One pole of a terminal block needs a conductor from its wire clamp to a plug pin. Heights count from the housing's rim, depths rearward from the clamp screw's axis.

- Clamp: the wire is pressed up against the conductor at height 8.3, inside a cage eye 2.6 wide and 4.4 long. A 1.9 mm screw tip bears on top, with up to 1,300 N between them.
- Nylon post underneath: depth 2.4 to 4.15, top at 8.3, rear edge rounded by 1. Behind it a rib runs to depth 9.4, top at 2.55.
- Pin: 1 mm square, at depth 9.4, tip at 14.3. It rises through a nylon floor between 5.2 and 6.5, by a hole 1.4 x 1.0.
- Front anchorage: a slot 2.0 wide, from 3.7 ahead of the axis, between heights 10.3 and 13.8.
- Other rooms are 3.0 wide, and everything enters from below.
- Loads: 80 N down through the screw, 8 N along the pin either way.
- 15 A with little heating, from -40 to 105 °C.
- 600,000 a year.

The pin fixes the strip's thickness at 1 mm, and one strip avoids any joint in the current path. Brass C260 conducts well, bends without cracking and can be stamped in a progressive die; it is tinned for the contacts.

The strip is 2.4 mm wide, which fills the cage eye to 0.1 mm a side. It passes over the post, drops behind it, runs back under the floor and rises as the pin. All bends have an inner radius of 1 mm, equal to the thickness. Resistance is about 1 mΩ, so 15 A loses some 0.22 W.

In front, the strip turns up into a tang with barbs 2.4 mm wide, which bite 0.2 mm a side in the 2.0 mm slot. The tang and the post share the 80 N push. The pin's root has similar barbs, and shoulders below them bear on the floor when the plug is pulled. Two grooves 0.2 mm deep under the tongue grip the wire. The pin is pointed on two sides only, which the die can do in the flat.

CAD program (build123d, mm):

```python
"""Current bar. z counts from the housing's rim; y runs rearward, with the clamp screw's axis at y = 6.6."""

from build123d import *

PIN_Y = 16
WIRE_WAY = 2.8
WIRE_Z = 5.5
FLOOR_Z = 6.5
FLOOR_T = 1.3
POCKET_FRONT = 2.8
SLOT_PLAY = 0.2
BAR_T, PIN_W, PIN_TOP, TIP_W, TIP_L = 1, 1, 14.3, 0.4, 0.7
BAR_W, BAR_R, LINK_Y, BAR_Z = 2.4, 1, 11.3, 2.6
RIBBING_Y, RIBBING_L, RIBBING_W, RIBBING_DEPTH = (6.2, 8), 1, 0.3, 0.2  # grooves under the tongue that grip the wire
SPUR = 0.25
SPUR_L = 0.5
ROOT_W, ROOT_L, TANG_W, TANG_L = 1.3, 0.7, 1.9, 1.6  # barbed root of the pin, and barbed tang at the tongue's end
TONGUE_Z, SHOULDER_Z = WIRE_Z + WIRE_WAY, FLOOR_Z - FLOOR_T
TANG_Y, TANG_Z = POCKET_FRONT + SLOT_PLAY, TONGUE_Z + BAR_T + BAR_R


def barb(x, z):
    """Flank of a barb that stands out from x, from its square back at z to the end of its slope."""
    return [(x, z), (x + SPUR, z), (x + SPUR, z + SPUR_L / 3), (x, z + SPUR_L)]


def bar_flanks():
    """Half outlines (x, z) of the barbed tang and of the pin, each from its shoulder up."""
    root, tang, top = ROOT_W / 2, TANG_W / 2, TANG_Z + TANG_L
    return ([(BAR_W / 2, TANG_Z), (tang, TANG_Z), *barb(tang, TANG_Z + 0.4), *barb(tang, top - SPUR_L)],
            [(BAR_W / 2, SHOULDER_Z), (root, SHOULDER_Z), *barb(root, SHOULDER_Z + ROOT_L)[:-1], (PIN_W / 2, FLOOR_Z),
             (PIN_W / 2, PIN_TOP - TIP_L), (TIP_W / 2, PIN_TOP)])


# Tang, tongue, link and pin in one strip
tang, tongue, run = TANG_Y + BAR_T / 2, TONGUE_Z + BAR_T / 2, BAR_Z + BAR_T / 2
with BuildPart() as bar:
    with BuildSketch(Plane.YZ):
        with BuildLine():
            FilletPolyline((tang, TANG_Z + TANG_L), (tang, tongue), (LINK_Y, tongue), (LINK_Y, run), (PIN_Y, run),
                           (PIN_Y, PIN_TOP), radius=BAR_R + BAR_T / 2)
        trace(line_width=BAR_T)
    extrude(amount=BAR_W / 2, both=True)
    with Locations(*[(0, y, TONGUE_Z) for y in RIBBING_Y]):
        Box(RIBBING_L, RIBBING_W, 2 * RIBBING_DEPTH, mode=Mode.SUBTRACT)
    # Shoulders and barbs; the die points the pin on two sides only
    for y, flank in zip((tang, PIN_Y), bar_flanks()):
        with BuildSketch(Plane.XZ.offset(-y)):
            Polygon(*flank, (BAR_W, flank[-1][1]), (BAR_W, flank[0][1]), align=None)
            mirror(about=Plane.YZ)
        extrude(amount=BAR_T, both=True, mode=Mode.SUBTRACT)

result = bar.part
```
